A server processor gives 350 W through a heat spreader 50 × 68 mm, and this plate must pass that heat to 1 l/min of 25% glycol, with its contact face no more than 19 K above the coolant entering it. Measured from the contact face and its centre, a frame seats the plate at 2.5 height in a recess 73 × 92 with cut corners. The frame has M2.5 threaded bosses at (±31, ±22) and (0, ±41.5). A copper lid lands at the same height. Its room is 44.8 × 66, corner radius 10, with a ceiling 5.4 above the contact face and ports at y = ±29. Nothing may stand proud of the contact face. Pressure is 5 bar, 15 at proof. The yearly need is 40,000.

The coolant itself warms 5.3 K, so nearly 14 K is left for the step into the metal. Copper is chosen for conduction and because it brazes to the lid.

Skiving raises 74 fins from the solid, 0.2 thick at 0.6 pitch, 2.6 high and 44 long. Their 0.4 gaps give about 4,000 W/m²K over an effective 15,000 mm², which costs 6 K. The fin block stops 11 mm short of each end of the room, leaving galleries under the ports.

The fins stand on a plinth 0.3 high and 0.05 a side smaller than the lid's room, so it centres the lid in the furnace. The tips meet the ceiling and are brazed there, which ties the lid down.

The base is 2.5 thick with its corners cut off. Six countersinks 5.8 across take the screw heads from below, all outside the spreader's area and the wet room.

The part in CadQuery (millimetres):

```python
"""Cold plate. The fins run from port to port, on a plinth that centres the lid in the furnace.

The contact face looks down and lies at z = 4, so heights here are 4 more than those measured from it.
"""

import cadquery as cq

Z_FACE = 4
BASE_T, PLINTH_H, FIN_T, FIN_PITCH, FIN_H, FIN_COUNT, FIN_L = 2.5, 0.3, 0.2, 0.6, 2.6, 74, 44
FIN_SPAN = (FIN_COUNT - 1) * FIN_PITCH + FIN_T
Z_LAND = Z_FACE + BASE_T
Z_ROOT = Z_LAND + PLINTH_H
BASE_QUARTER = [(36, 27), (15, 45.5)]
BASE_R = 4
BASE_SCREWS = [(31, -22), (31, 22), (0, 41.5), (-31, 22), (-31, -22), (0, -41.5)]
BASE_HOLE, BASE_SINK = 2.9, 5.8
LID_PLAY = 0.05
ROOM_W = FIN_SPAN + 2 * (FIN_PITCH - FIN_T)
ROOM_L = 66
ROOM_R = 10


def both_sides(half):
    return half + [(-x, y) for x, y in half[::-1]]


def all_round(quarter):
    return both_sides([(x, -y) for x, y in quarter[::-1]] + quarter)


def level(z):
    return cq.Workplane("XY", origin=(0, 0, z))


def room(grow):
    """The outline of the wet room, grown by so much a side."""
    return cq.Sketch().rect(ROOM_W + 2 * grow, ROOM_L + 2 * grow).vertices().fillet(ROOM_R + grow)


base = (
    level(Z_FACE)
    .polyline(all_round(BASE_QUARTER))
    .close()
    .extrude(BASE_T)
    .edges("|Z")
    .fillet(BASE_R)
    .faces("<Z")
    .workplane(origin=(0, 0, Z_FACE))
    .pushPoints(BASE_SCREWS)
    .cskHole(BASE_HOLE, BASE_SINK, 90)
)
plinth = level(Z_LAND).placeSketch(room(-LID_PLAY)).extrude(PLINTH_H)
fins = level(Z_ROOT).rarray(FIN_PITCH, 1, FIN_COUNT, 1).rect(FIN_T, FIN_L).extrude(FIN_H)

result = base.union(plinth).union(fins)
```
